- Seals a piston in a vacuum pump that must put no oil in the air, so it runs dry.
- Cylinder: 66 mm bore, hard anodised and polished aluminium.
- Seat: the piston's flat crown, 62 mm across. A 64 mm disc clamps the part from above. The disc's 39.8 mm spigot stands on the crown and leaves a gap of 0.9 mm.
- At the bottom of the stroke the bore still reaches 13 mm below the crown face.
- Motion: 10 mm stroke at 1,450 rpm, which is 0.48 m/s on average. The piston rocks about 4° each way as it travels.
- Pressure: room air below and down to near vacuum above, a difference of 0.093 MPa.
- Two per pump and 1,500 pumps a year: 3,000 pieces.

With room air below and vacuum above, a lip that points down is pressed on the bore by the very pressure it seals. Filled PTFE slides dry, and the filler slows its wear. The cup is turned from tube, which gives a thin, even lip without a mould.

- **Lip:** 0.5 mm thick and 5.5 mm long, flared to 66.6 mm, so it starts with 0.3 mm of bend a side. When the piston rocks 4°, the lip has to reach 33 / cos 4° = 33.08 mm, only 0.08 more.
- **Thinness:** full vacuum would stress a free lip to 0.093 x 33 / 0.5 = 6.1 MPa. At a modulus of about 600 MPa that is another 0.3 mm a side, so the lip can follow the bore as it wears.
- **Floor:** 1 mm thick in a 0.9 mm gap, a pinch of 10%. The spigot limits it, so the PTFE isn't crushed.
- **Hole:** 40 mm, centred by the spigot with 0.1 mm of play a side.

The model, in CadQuery:

```python
"""Piston cup, drawn lip up. On the piston it is turned over: the lip points down, and the face at z = 0 lies against the clamping disc."""

import cadquery as cq

BORE = 66
CUP_T = 1
CUP_HOLE = 40
CUP_D = BORE + 0.6
CUP_H = 6.5
CUP_WALL = 0.5
CUP = [(BORE - 1.6, 0), (BORE - 0.6, CUP_T), (CUP_D, CUP_H), (CUP_D - 2 * CUP_WALL, CUP_H), (BORE - 0.6 - 2 * CUP_WALL, CUP_T), (CUP_HOLE, CUP_T), (CUP_HOLE, 0)]

result = (
    cq.Workplane("XZ")
    .polyline([(d / 2, z) for d, z in CUP])
    .close()
    .revolve(360, (0, 0, 0), (0, 1, 0))
)
```
